A robot's turret may turn half a turn either way, and a lever on the fixed base ends that travel. A dog on the turret tips the lever to one side or the other. Datum: the pivot axis, with z up.
- Pivot: a 24 mm shoulder screw across a slot 40.7 mm wide, of which a wave washer needs 0.7.
- Tipped 36° either way, the lever's side rests on a sloping horn. The horn's face lies 30 mm from the pivot axis and its top 28 mm above it.
- The dog's round nose, radius 20 mm, passes with its lowest point at z = 100. The turret's underside passes at z = 172.
- Upright, the lever covers an 8 mm sensor face at z = 62.
- An overrun brings 7.0 kJ, which the lever must absorb. It may be scrapped afterwards.
- Abrasive dust; 600 a year.

The lever has to soak up 7.0 kJ once, so I let it bend instead of making it strong. S355 plate yields steadily and stretches far. A section 40 thick and 60 wide bends over the horn at 40 × 60²/4 × 335 = 12.1 kN m, since S355 plate over 40 mm thick is only sure of 335 MPa. Through 34° that absorbs about 7.2 kJ, a thin margin but enough.

The 60 mm width also puts each side 30 mm from the pivot, where the horns are. The round end reaches z = 165, so the dog's nose overlaps it by 65 mm and the turret clears it by 7.

The outline is a plain slot shape, flame-cut from 45 mm plate. Both sides are then faced to 40 mm, because a cut plate's skin would not run true in the slot beside a 0.7 mm washer. The pivot hole is reamed to 24 mm.

CAD program (build123d, mm):

```python
"""Stop lever."""

from functools import cache
from typing import NamedTuple
from build123d import *

X, Y, Z = Vector(1, 0, 0), Vector(0, 1, 0), Vector(0, 0, 1)
STOCK = 3
PITCH = {3: 0.5, 4: 0.7, 5: 0.8, 6: 1, 8: 1.25, 10: 1.5, 12: 1.75, 16: 2, 20: 2.5}
TAP_DRILL = {3: 2.5, 4: 3.3, 5: 4.2, 6: 5, 8: 6.8, 10: 8.5, 12: 10.2, 16: 14, 20: 17.5}


def level(axis, s=0):
    """The plane square to X, Y or Z at s; its coordinates are (y, z), (x, z) or (x, y). An axis may also slant between X and Z; y then comes first."""
    if axis.X and axis.Z:
        return Plane(axis * s, Y, axis)
    return Plane.YZ.offset(s) if axis.X else Plane.XZ.offset(-s) if axis.Y else Plane.XY.offset(s)


def points(axis, s, pairs):
    return [level(axis, s).from_local_coords(p) for p in pairs]


class Holes(NamedTuple):
    """Holes whose mouths lie at s on a face that looks along out."""
    name: str
    out: Vector
    s: float
    pattern: list
    d: float
    depth: float
    kind: str = "drill"  # drill (through), blind, ream, tap (blind) or tap through
    sink: tuple = ()  # counterbore or spot face over the mouth: diameter, height
    way: float = 0  # the tap drill goes on to this depth, as a passage

    @property
    def mouths(self):
        return points(self.out, self.s, self.pattern)


class Seat(NamedTuple):
    """A machined round face or recess: its floor lies at s, and it is open along out for rise."""
    name: str
    out: Vector
    s: float
    d: float
    rise: float
    cored: float = 0  # the opening that is there before it is cut
    centre: tuple = (0, 0)
    kind: str = "bore"  # face, back (a face that is cut from behind), bore, through, slot or spigot (cored is then the spigot that stays)
    to: tuple = ()  # the second centre of an oval
    lead: float = 0  # the chamfer of a bore's mouth or a spigot's end, which lies 1 under the top of rise


def reamed(name, out, s, pattern, d, depth):
    return Holes(name, out, s, pattern, d, depth, "ream")


def facing(name, out, s, d, cored=0, centre=(0, 0), to=(), rise=STOCK + 1):
    return Seat(name, out, s, d, rise, cored, centre, "face", to)


LEVER_LENGTH = 135
LEVER_WIDTH = 60
LEVER_THICK = 40
LEVER_PIVOT = (24, 80, 20, 27)
LEVER_PLATE = 45


def outline(corners, plane=Plane.XY):
    """A sketch through corners (u, v) or (u, v, radius)."""
    with BuildSketch(plane) as sketch:
        Polygon(*[c[:2] for c in corners], align=None)
        for u, v, r in (c for c in corners if len(c) > 2 and c[2]):
            fillet(sketch.vertices().sort_by_distance((u, v, 0))[0], r)
    return sketch.sketch


def discs(centres, d, plane):
    with BuildSketch(plane) as sketch:
        with Locations(*centres):
            Circle(d / 2)
    return sketch.sketch


def turned(profile, axis=Z, centre=(0, 0), mode=Mode.ADD):
    """Revolves corners (radius, distance along axis)."""
    plane = level(axis)
    origin = plane.from_local_coords(centre)
    revolve(outline(profile, Plane(origin, plane.x_dir, plane.x_dir.cross(axis))), Axis(origin, axis), mode=mode)


def drill_depth(h):
    """How deep the drill's full diameter goes."""
    return h.way or h.depth + (3 * PITCH[h.d] if h.kind == "tap" else 0.5 if h.kind == "ream" else 0)


def drill_size(h):
    return TAP_DRILL[h.d] if h.kind.startswith("tap") else h.d - 0.2 if h.kind == "ream" else h.d


def machined(seats=(), holes=()):
    """Cuts seats and holes into the part that is being built."""
    for seat in seats:
        with BuildSketch(level(seat.out, seat.s)) as sketch:
            a, b = Vector(seat.centre), Vector(seat.to or seat.centre)
            if seat.to:
                SlotCenterPoint((a + b) / 2, b, seat.d)
            else:
                with Locations(a):
                    Circle(seat.d / 2)
                    if seat.kind == "spigot":
                        Circle(seat.cored / 2, mode=Mode.SUBTRACT)
        extrude(sketch.sketch, seat.rise, dir=seat.out, mode=Mode.SUBTRACT)
        if seat.lead:
            (r, into), mouth = (seat.cored / 2, -1) if seat.kind == "spigot" else (seat.d / 2, 1), seat.s * sum(seat.out) + seat.rise - 1
            turned([(r - into, mouth - seat.lead - 1), (r + into * (seat.lead + 0.5), mouth + 0.5), (r - into, mouth + 0.5)], seat.out, seat.centre, Mode.SUBTRACT)
    for h in holes:
        plane = level(h.out, h.s)
        if h.sink:
            extrude(discs(h.pattern, h.sink[0], plane), h.sink[1], dir=h.out, mode=Mode.SUBTRACT)
        extrude(discs(h.pattern, h.d, plane), h.depth, dir=-h.out, mode=Mode.SUBTRACT)
        if h.kind == "blind":
            floor = h.s * sum(h.out) - h.depth
            turned([(0, floor), (h.d / 2, floor), (0, floor - 0.3 * h.d)], h.out, h.pattern[0], Mode.SUBTRACT)
        if drill_depth(h) > h.depth:
            extrude(discs(h.pattern, drill_size(h), plane), drill_depth(h), dir=-h.out, mode=Mode.SUBTRACT)


LEVER_SEATS = [facing("side", out, s, LEVER_WIDTH + 20, to=(0, LEVER_LENGTH)) for out, s in ((-X, 0), (X, LEVER_THICK))]
LEVER_HOLES = [reamed("pivot", X, LEVER_THICK, [(0, 0)], LEVER_PIVOT[0], LEVER_THICK + 6)]


@cache
def stop_lever_blank():
    with BuildPart() as part:
        with BuildSketch(level(X, LEVER_THICK / 2)):
            SlotCenterPoint((0, LEVER_LENGTH / 2), (0, 0), LEVER_WIDTH)
        extrude(amount=LEVER_PLATE / 2, both=True)
    return part.part


@cache
def make_stop_lever():
    with BuildPart() as part:
        add(stop_lever_blank())
        machined(LEVER_SEATS, LEVER_HOLES)
    return part.part


result = make_stop_lever()
```
